An extinguisher ball, up to 150 mm across and 1.3 kg, waits in this part under a drone and must drop out freely when the gate below it opens. Heights are from the mouth; angles run anticlockwise, seen from above, with the aircraft's front at -90 degrees. Rings of 155.4 mm bore are glued round both ends, 14 mm high at the mouth and 6 mm at the top, 215 mm up, and four ribs 5 mm wide are glued along the outside between them, at 45, 135, 225 and 315 degrees. Screws of 3 mm pass through the wall at 5 mm height (at -90, 80 and 100 degrees), at 156.5 mm (at -90 and 90) and at 138.5 mm (at 90), for the gate's hinge, its latch and a stop inside. Hands reach in at the mouth to load. It sees 6 g landings and weather; 240 a year.

The ball needs a smooth round bore with some play, and the rings fix the outside at 155 mm. A 1 mm wall gives a 153 mm bore, so the ball has 1.5 mm all round and can neither jam nor rattle far.

Strength hardly counts. At 6 g the ball weighs 77 N, and the tube's section is 484 mm². The wall is thin to save mass, 0.28 kg a piece, and the rings keep both ends round.

It is sawn to 215 mm from drawn 6063-T6 tube, since a 1 mm wall is too thin to extrude at this diameter. All six holes are 3.4 mm clearance holes drilled in a jig, since a 1 mm wall holds only two turns of an M3 thread. The screws find their threads in the parts on either side of it.

Both edges of the mouth are broken by 0.3 mm for the hands that load it. The tube is then painted, but its outside stays bare where it is glued: 14 mm at the mouth, 6 mm at the top and a 5 mm strip under each rib. Glue on paint would hold only as well as the paint.

The part in CadQuery (millimetres):

```python
"""Chute."""

import cadquery as cq

CLEAR = {3: 3.4, 4: 4.5, 5: 5.5, 6: 6.6, 8: 9}
EDGE_BREAK = 0.3  # on both edges of the mouth

CHUTE_D = 155
CHUTE_WALL = 1
CHUTE_L = 215
BALL_D = 150
CHUTE_R = CHUTE_D / 2
RIM_SCREW_Z, RIM_SCREW_ANGLES = 5, (-90, 80, 100)  # one for the gate's strip, two for the latch's housing
GATE_Z = -5.5
GATE_T = 6
BALL_Z = GATE_Z + GATE_T / 2 + BALL_D / 2
BALL_ROOM = 4
STOP_H = 10
STOP_LEG = (11, 18)
STOP_Z = BALL_Z + BALL_D / 2 + BALL_ROOM
STRIP_BOLT_Z = STOP_Z + STOP_H / 2
SPINE_BOLTS = (STRIP_BOLT_Z - STOP_LEG[1], STRIP_BOLT_Z)

# Angle and height of each hole
TIP_HOLES = [(angle, RIM_SCREW_Z) for angle in RIM_SCREW_ANGLES]
CHUTE_HOLES = [(-90, STRIP_BOLT_Z)] + [(90, z) for z in SPINE_BOLTS]

# The edges of the mouth are broken for the hand that loads the ball
chute = (
    cq.Workplane("XY")
    .circle(CHUTE_R)
    .circle(CHUTE_R - CHUTE_WALL)
    .extrude(CHUTE_L)
    .faces("<Z")
    .edges()
    .chamfer(EDGE_BREAK)
)

for angle, z in CHUTE_HOLES + TIP_HOLES:
    chute = chute.cut(
        cq.Workplane("YZ", origin=(CHUTE_R - CHUTE_WALL - 1, 0, z))
        .circle(CLEAR[3] / 2)
        .extrude(CHUTE_WALL + 1)
        .rotate((0, 0, 0), (0, 0, 1), angle)
    )

result = chute
```
